A gimbal's camera cage hangs on two pivots, one at each side. At each, this part joins the pivot to two upright tubes, and lets the cage be set higher or lower by hand. Datum: midway between the tubes' axes, with x toward the pivot, y fore and aft, z up.

- Tubes: carbon, 15 mm, at y = ±12.5.
- Each tube has its own cam lever, on the outside at y = ±22. Its M3 draw screw runs along y and pulls with 500 N.
- Pivot: a 17 mm shaft along x, ending at x = 15.5, with M3 threads at z = ±5.5 and a 5 mm bore for a cable.
- Stop: the motor's fixed face starts at x = 18. It has an arc groove of 17 mm radius, 5.8 mm wide, down to x = 22.3. From straight below, the centres of its round ends lie 61° one way and 151° the other. Tilt of 45° and 135° must stay free.
- Cage and camera weigh 75 N; peak torque 1.2 N m.
- The camera needs all room beyond x = -12.5.
- 2,000 a year, one design for both sides.

Two tubes have to be gripped separately, while the pivot's seat between them stays rigid. I mill one block of 6061, 44 mm wide and 22 mm high, and slit it from each tube's bore out to the pivot's face. The outer jaws flex, and the middle stays solid. It carries the threads of both draw screws and a 17.04 mm pilot seat, 1.5 mm deep.

Even without any leverage, one screw gives 2 × 500 × 0.15 = 150 N of grip on its tube, less what bending the jaw takes. Four tubes share 75 N.

The pivot's screws go in from the camera's side. Their heads lie in a pocket 8 mm deep, so they don't stand out toward the camera.

A tab below the block carries the stop lug, 5 mm wide and 4.8 mm high, with the centres of its round ends at ±6°. In the groove, whose ends are 0.4 mm larger in radius, it allows 56° and 146°, which is 11° beyond each end of the range. At peak torque it takes 1.2 / 0.017 = 71 N.

The part in OpenSCAD (millimetres):

```openscad
// Tilt clamp.

$fn = 96;

CLAMP_PLAY = 0.05;  // clamp bores over their tubes
SLIT = 1.2;
CLEAR_3 = 3.4;
STOP_W = 5;
SMALL_BEARING_BORE = 17;
AXLE_PILOT = 1.5;
AXLE_BORE = 5;
AXLE_SCREWS = [-5.5, 5.5];
TILT_STOP_R = 17;
TILT_STOP_LUG = 6;
TILT_STOP_H = 4.8;
TILT_TAB = 7.3;
ROD_D = 15;
PAIR = 12.5;
JAW_R = 9.5;
CLAMP_HALF = PAIR + JAW_R;
TILT_CLAMP_FACE = 17;
TILT_CLAMP_H = 11;
TILT_CLAMP_SCREW = 12.5;
TILT_CLAMP_SEAT = -1.5;
eps = 0.01;

// A (y, z) profile extruded along x.
module prism_x(start, end) {
    translate([start, 0, 0])
        rotate([90, 0, 90])
            linear_extrude(end - start)
                children();
}

module arc_slot(radius, start, end, width) {
    steps = 12;
    angles = [for (i = [0:steps]) start + (end - start) * i / steps];
    polygon(concat(
        [for (a = angles) (radius + width / 2) * [cos(a), sin(a)]],
        [for (i = [steps:-1:0]) (radius - width / 2) * [cos(angles[i]), sin(angles[i])]]
    ));
    for (a = [start, end])
        rotate(a) translate([radius, 0]) circle(d = width);
}

// A hole from its mouth along +z, with a lead-in chamfer at each open end.
module hole(d, depth, lead = 0, through = false) {
    r = d / 2;
    translate([0, 0, -eps])
        cylinder(r = r, h = depth + (through ? 2 : 1) * eps);
    if (lead > 0) {
        translate([0, 0, -eps])
            cylinder(r1 = r + lead + eps, r2 = r, h = lead + eps);
        if (through)
            translate([0, 0, depth - lead])
                cylinder(r1 = r, r2 = r + lead + eps, h = lead + eps);
    }
}

// A hole from the face along -x.
module face_hole(d, depth, z = 0, lead = 0, through = false) {
    translate([TILT_CLAMP_FACE, 0, z])
        rotate([0, -90, 0])
            hole(d, depth, lead, through);
}

module body() {
    translate([0, 0, -TILT_CLAMP_H])
        linear_extrude(2 * TILT_CLAMP_H)
            hull()
                for (side = [-1, 1]) {
                    translate([0, side * PAIR]) circle(JAW_R);
                    translate([TILT_CLAMP_FACE - 1, side * (CLAMP_HALF - 1)]) circle(1);
                }

    // tab with the stop lug
    prism_x(TILT_CLAMP_FACE - TILT_TAB, TILT_CLAMP_FACE)
        hull() {
            for (side = [-1, 1])
                translate([side * (6 - 4.5), -TILT_STOP_R - 3.5 + 4.5]) circle(4.5);
            translate([-6, -TILT_CLAMP_H]) square([12, 1]);
        }
    prism_x(TILT_CLAMP_FACE - 1, TILT_CLAMP_FACE + TILT_STOP_H)
        arc_slot(TILT_STOP_R, 270 - TILT_STOP_LUG, 270 + TILT_STOP_LUG, STOP_W);
}

module tilt_clamp() {
    difference() {
        body();

        for (side = [-1, 1]) {
            translate([0, side * PAIR, -TILT_CLAMP_H])
                hole(ROD_D + CLAMP_PLAY, 2 * TILT_CLAMP_H, 0.3, true);
            translate([0, side * PAIR - SLIT / 2, -TILT_CLAMP_H - eps])
                cube([TILT_CLAMP_FACE + eps, SLIT, 2 * (TILT_CLAMP_H + eps)]);
            translate([TILT_CLAMP_SCREW, side * CLAMP_HALF, 0])
                rotate([side * 90, 0, 0])
                    hole(CLEAR_3, JAW_R);
        }
        translate([TILT_CLAMP_SCREW, 0, 0])
            rotate([90, 0, 0])
                cylinder(d = 3, h = 2 * PAIR, center = true);

        face_hole(SMALL_BEARING_BORE + 0.04, AXLE_PILOT, lead = 0.3);
        prism_x(-JAW_R - eps, TILT_CLAMP_SEAT)
            hull()
                for (side = [-1, 1])
                    translate([0, side * (17.4 / 2 - 3.2)]) circle(3.2);
        face_hole(AXLE_BORE, TILT_CLAMP_FACE + JAW_R, through = true);
        for (z = AXLE_SCREWS)
            face_hole(CLEAR_3, TILT_CLAMP_FACE + JAW_R, z, through = true);
    }
}

tilt_clamp();
```
